If a slide loses its position, something has to catch its carriage at the end of the rail. Each instrument has five such places, so we need 750 a year.

Datum: the bed, and the plane where the carriage must at last meet metal. Under the carriage is a rib 18 wide that reaches from 7 to 10 above the bed; the carriage itself passes over at 10. A polyurethane pad, 10 x 3 x 2 thick, is supplied, to be bonded in by its back. It has to be met first and may give 0.3 before metal touches metal. The bed is 6 thick and has two M2.5 threads right through it, 5.6 behind the plane and 5 each side of the middle, for screws 10 long. The motors can push with 80 N at 50 mm/s, or 56 N at 100 mm/s.

The carriage passes over at 10 mm, so the block is 9.5 mm high. It is 18 mm wide, like the rib, and 9.5 mm deep, milled from 6061 and black anodised.

The pad lies in a recess at the top edge of the face, where the rib comes. The recess is 1.7 mm deep, so a 2 mm pad stands out by just the 0.3 mm it may give. After that the rib lands on aluminium.

Pushed at its top edge, the block tips about its back edge, 3.9 mm behind the screws: 80 x 9.5 / 3.9 = 195 N, or under 100 N a screw. M2.5 carries that easily. The counterbores are 4.5 mm deep and leave 5 mm under the heads, so the screws reach 5 mm into the bed. Walls of 1.4 mm remain before and behind them.

CAD program (FreeCAD, mm):

```python
"""Rail stop. Stands across a rail's end. The carriage's striker meets the bumper in its face."""

import FreeCAD as App
import Part
from FreeCAD import Vector

DOWN = Vector(0, 0, -1)
BOTH = (-1, 1)
CLEARANCE = {2: 2.4, 2.5: 2.9, 3: 3.4, 4: 4.5}  # ISO 273 medium
COUNTERBORE = {2.5: 5, 3: 6}
OVERRUN = 0.3  # a bumper gives this much, and then the carriage meets metal
BUMPER_L, BUMPER_W, BUMPER_T = 10, 3, 2
BUMPER_SINK, BUMPER_SEAT_R = BUMPER_T - OVERRUN, 1.6
RAIL_STOP_W, RAIL_STOP_T, RAIL_STOP_H, RAIL_STOP_GRIP = 18, 9.5, 9.5, 5
RAIL_STOP_SCREWS = [(5.6, 5 * s) for s in BOTH]


def drill(shape, points, way, d, depth):
    return shape.cut([Part.makeCylinder(d / 2, depth, point, way) for point in points])


def counterbore(shape, points, way, d, through, sink):
    shape = drill(shape, points, way, CLEARANCE[d], through)
    return drill(shape, points, way, COUNTERBORE[d], sink)


def level(points, z):
    return [Vector(x, y, z) for x, y in points]


def bumper_seat():
    """Open toward the rail."""
    length = BUMPER_L + 2 * BUMPER_SEAT_R
    corner = Vector(BUMPER_SINK - 2 * BUMPER_T, -length / 2, RAIL_STOP_H - BUMPER_W)
    seat = Part.makeBox(2 * BUMPER_T, length, BUMPER_W, corner)
    # the two upright edges at the back of the seat
    edges = [
        e for e in seat.Edges
        if e.BoundBox.ZLength > BUMPER_W / 2 and abs(e.CenterOfMass.x - BUMPER_SINK) < 1e-6
    ]
    return seat.makeFillet(BUMPER_SEAT_R, edges)


half = RAIL_STOP_W / 2
part = Part.makeBox(RAIL_STOP_T, RAIL_STOP_W, RAIL_STOP_H, Vector(0, -half, 0))
part = part.cut(bumper_seat())
part = counterbore(part, level(RAIL_STOP_SCREWS, RAIL_STOP_H), DOWN, 2.5, RAIL_STOP_H, RAIL_STOP_H - RAIL_STOP_GRIP)

result = part
Part.show(result)
```
